Two parallel guides carry a sliding lift beam under the floor of a field machine; you design one of them.

It stands between two fixed steel lugs, whose facing sides are 349 mm apart. An M12 bolt comes through each lug from outside, in a 13.5 mm hole. A sleeve on the beam runs along the guide on two bronze bushes of 25 mm bore, each 20 mm long, with centres 96 mm apart. Measured from the front lug, the front bush's centre travels from 149 to 241 mm.

Uneven wheel loads twist the sleeve sideways with up to 350 N m. Motion is slow, a few strokes for each row. Mud splashes it and it is washed down. We need 600 a year.

The worst place is the rear end of travel. The bushes then press with 350/0.096 = 3.6 kN each way, and the front lug reacts with 1.0 kN. At 241 mm from that lug the bending is 240 N m, or about 160 MPa on a 25 mm bar. C45 takes that.

The rod is turned, ground to 24.88 mm and hard-chromed 0.02 mm thick, which brings it to 24.92 mm. Grinding gives it running play in the 25 mm bushes. The chrome resists rust and grit where paint would be scraped off.

It is 349 mm long and its flat ends butt against the lugs. Each end is tapped M12, 26 mm deep, so nothing sticks out into the sleeve's travel. The lug holes leave 1.5 mm of freedom, so the rod finds the sleeve's line before the bolts are tightened.

CAD program (CadQuery, mm):

```python
"""Slide rod. Ground before it is chromed."""

import cadquery as cq

RUN = 0.08
PITCH = {5: 0.8, 6: 1, 8: 1.25, 10: 1.5, 12: 1.75}
FLOOR_Z = 653
BOX = (40, 40, 2)
RAM_BOX = (60, 40, 3)
RAM_BEAM = (-295, FLOOR_Z - 20)
REAR_BOX = (120, FLOOR_Z - 20)
SLIDE_D = 25
SLIDE_LUG_T = 8
SLIDE_X = (RAM_BEAM[0] + RAM_BOX[0] / 2 + SLIDE_LUG_T, REAR_BOX[0] - BOX[0] / 2 - SLIDE_LUG_T)


def tap(body, face, d, depth):
    """Blind threads, with the core hole running on."""
    body = body.faces(face).workplane(origin=(0, 0, 0)).hole(d, depth)
    core = round(d - PITCH[d] + 0.01, 1)
    return body.faces(face).workplane(origin=(0, 0, 0)).hole(core, depth + 3 * PITCH[d])


length = SLIDE_X[1] - SLIDE_X[0]
part = cq.Workplane("XY").circle((SLIDE_D - RUN) / 2).extrude(length).faces("<Z or >Z").edges().chamfer(0.5)
part = tap(part, "<Z", 12, 26)
part = tap(part, ">Z", 12, 26)

result = part
```
